This is one long wall of a rescue robot's sealed hull, ten a year. From its centre (x along, y up, mm): end walls meet its inner face at x ±117, with M3 at y ±41 and 3 mm dowels at ±17. Decks close it at y ±54, with M3 at x 0, ±52 and ±117, the upper one on a 3 mm foam gasket squeezed to 2. Sliding drive units are clamped to its outer face by M5 at x ±95 and ±111, y ±26, and their jack blocks by M4 at (±110, ±9). They need the hull's width true to 0.1, and each can bring 66 N m in the wall's plane. A rail hangs on M4 at x ±30 and ±105, y -50. A battery tray, on M3 at (±70.5, -30 and 12), must shut a way in to the fuses. A battery socket (16.4 x 8.6, with M3 at x ±12.5) sits at (0, 38), a 12 mm fuse holder at (46, 38), and a 16 mm grommet for a 1.5 mm panel at (69, 38).

Drive units slide on this wall, so it needs two true faces more than it needs low weight. I mill it from 6061, 240 × 108 × 6 mm, or 9.5 mm thick over its ledge, and face both sides.

Six millimetres gives the M5 clamp threads more than one diameter of engagement. It also leaves 1.5 mm of metal on each side of the M3 holes tapped into the edges, which are blind so that the hull stays closed.

The way in is 124 × 56 mm, enough for fingers and a plug. Round it runs a recess 2 mm deep, which sets the squeeze of a 3 mm gasket under the tray.

A ledge 3.5 mm wide stands inside the upper edge, 2 mm down. It carries the deck's gasket, while the deck itself seats on metal.

At each end wall, one dowel hole is round and the other is a slot that points at it, so nothing is fitted by hand. A pocket thins the wall to 1.5 mm for the grommet.

The model, in CadQuery:

```python
"""Side frame. Faced on both sides, so that the hull's width holds to 0.1."""

import math
import cadquery as cq

DRIVE_PITCH = 18
WHEELBASE = 29 * DRIVE_PITCH
CLEAR, PITCH = {3: 3.4, 4: 4.5, 5: 5.5}, {3: 0.5, 4: 0.7, 5: 0.8, 10: 1.5}  # ISO 273 and ISO 261
LEAD = 0.5
BOND = 0.1  # gap between each end of the ledge and the end wall
WALL_DOWEL = (3, 10, 5)
DOWEL_SLOT = (0.02, 0.6)  # of two dowels, one enters a reamed hole and the other a slot: its play across and along
CLAMP_X = (-166, -150)
CLAMP_Y = 26
HULL_H = 108
HULL_L = 240
WALL_T = 6
WALL_FLOOR = 1.5
POCKET_R = 6.5
GASKET_SEAT = 2
LEDGE = (3.5, 3)
HATCH, HATCH_GASKET_W, HATCH_SCREW_X, HATCH_SCREW_Y = (62, -37, 19), 4, 70.5, (-30, 12)  # a way in to fuses and plugs, shut by the battery tray: half its length, bottom, top
WALL_DOWEL_Y = 17
FRAME_POCKETS = [(-86, -22, 27, 43), (57, 81, 26.5, 48.5)]
BULKHEAD_SCREW_Y = 41
SMALL_GROMMET = (16, 20)
SOCKET_XY, FUSE_XY = (0, 38), (46, 38)  # the battery's socket and fuse
SOCKET_CUT, SOCKET_SCREW_X, FUSE_D = (16.4, 8.6), 12.5, 12  # XT60 panel socket, and a fuse holder's M12 x 1 neck
FRAME_GROMMET = (69, 38)
RUNNER_SCREW_MID = 52
SILL_T = 8
SILL_ARM_X = (30, 105)
JACK_X = -151
JACK_SCREW_Y = 9


def four(x, y):
    return [(-x, -y), (x, -y), (x, y), (-x, y)]


def top(z):
    return cq.Workplane("XY", origin=(0, 0, z))


def span(plane, x0, x1, y0, y1, depth, radius=0):
    """A block between four lines, that goes into a plane from above."""
    block = plane.center((x0 + x1) / 2, (y0 + y1) / 2).rect(x1 - x0, y1 - y0).extrude(-depth)
    return block.edges("|Z").fillet(radius) if radius else block


def tapped(plane, points, d, depth):
    """Blind tapped holes: the thread at its major diameter, and the core drill three pitches deeper."""
    thread = plane.pushPoints(points).circle(d / 2).extrude(-depth)
    core = plane.pushPoints(points).circle((d - PITCH[d]) / 2).extrude(-depth - 3 * PITCH[d])
    return thread.union(core)


def dowel_slot(pair, d):
    """The slot for the second of two dowels. It points at the first, so it clocks the piece and forgives their distance."""
    ((x0, y0), (x, y)), (across, along) = pair, DOWEL_SLOT
    angle = math.degrees(math.atan2(y - y0, x - x0))
    return top(0).center(x, y).slot2D(d + along, d + across, angle).extrude(WALL_T, both=True)


def edge_face(y):
    """The edge of a plate at y, seen from outside: its first axis is the plate's x, and points lie at the plate's z = 0."""
    return cq.Workplane(cq.Plane(origin=(0, y, 0), xDir=(1, 0, 0), normal=(0, math.copysign(1, y), 0)))


CLAMP_SCREWS = [(x, side * CLAMP_Y) for x in CLAMP_X for side in (-1, 1)]
BULKHEAD_X = (HULL_L - WALL_T) / 2
RUNNER_SCREW_X, EDGE_TAP = (-BULKHEAD_X, -RUNNER_SCREW_MID, 0, RUNNER_SCREW_MID, BULKHEAD_X), 7.5
FRAME_CLAMP_HOLES = [(end * (WHEELBASE / 2 + x), y) for end in (-1, 1) for x, y in CLAMP_SCREWS]
FRAME_JACK_HOLES = four(WHEELBASE / 2 + JACK_X, JACK_SCREW_Y)
FRAME_SCREWS = four(BULKHEAD_X, BULKHEAD_SCREW_Y)
WALL_DOWEL_PAIRS = [[(x, -WALL_DOWEL_Y), (x, WALL_DOWEL_Y)] for x in (-BULKHEAD_X, BULKHEAD_X)]  # one for each bulkhead
SILL_SCREWS = [(side * x, (SILL_T - HULL_H) / 2) for side in (-1, 1) for x in SILL_ARM_X]
HATCH_SCREWS = [(side * HATCH_SCREW_X, y) for side in (-1, 1) for y in HATCH_SCREW_Y]
SOCKET_SCREWS = [(SOCKET_XY[0] + side * SOCKET_SCREW_X, SOCKET_XY[1]) for side in (-1, 1)]
INSIDE_L = HULL_L - 2 * WALL_T
FRAME_LEDGE_L = INSIDE_L - 2 * BOND


def ledge(length):
    """The ledge inside a wall's upper edge. The deck seats on the edge, and its screws stay outside the gasket."""
    high = HULL_H / 2 - GASKET_SEAT
    return span(top(-WALL_T / 2), -length / 2, length / 2, high - LEDGE[1], high, LEDGE[0])


def hatch(depth, more=0):
    half, low, high = HATCH
    return span(face, -half - more, half + more, low - more, high + more, depth, POCKET_R + more)


def socket_cut():
    return face.center(*SOCKET_XY).rect(*SOCKET_CUT).extrude(-WALL_T).edges("|Z").fillet(2.2)


face = top(WALL_T / 2)
part = cq.Workplane("XY").box(HULL_L, HULL_H, WALL_T).edges("|Y and >Z").chamfer(LEAD)
part = part.union(ledge(FRAME_LEDGE_L))
for sides in FRAME_POCKETS:
    part = part.cut(span(top(WALL_T / 2 - WALL_FLOOR), *sides, WALL_T, POCKET_R))
part = part.cut(hatch(GASKET_SEAT, HATCH_GASKET_W + 0.3))
for opening in (hatch(WALL_T), socket_cut(), *(dowel_slot(pair, WALL_DOWEL[0]) for pair in WALL_DOWEL_PAIRS)):
    part = part.cut(opening)
for points, d in ((FRAME_CLAMP_HOLES, 5), (FRAME_JACK_HOLES, 4), (FRAME_SCREWS, CLEAR[3]), (SILL_SCREWS, CLEAR[4]), (SOCKET_SCREWS + HATCH_SCREWS, 3),
                  ([first for first, _ in WALL_DOWEL_PAIRS], WALL_DOWEL[0]), ([FRAME_GROMMET], SMALL_GROMMET[0]), ([FUSE_XY], FUSE_D + 0.5)):
    part = part.cut(face.pushPoints(points).circle(d / 2).extrude(-WALL_T))
for side in (-1, 1):
    part = part.cut(tapped(edge_face(side * HULL_H / 2), [(x, 0) for x in RUNNER_SCREW_X], 3, EDGE_TAP))

result = part
```
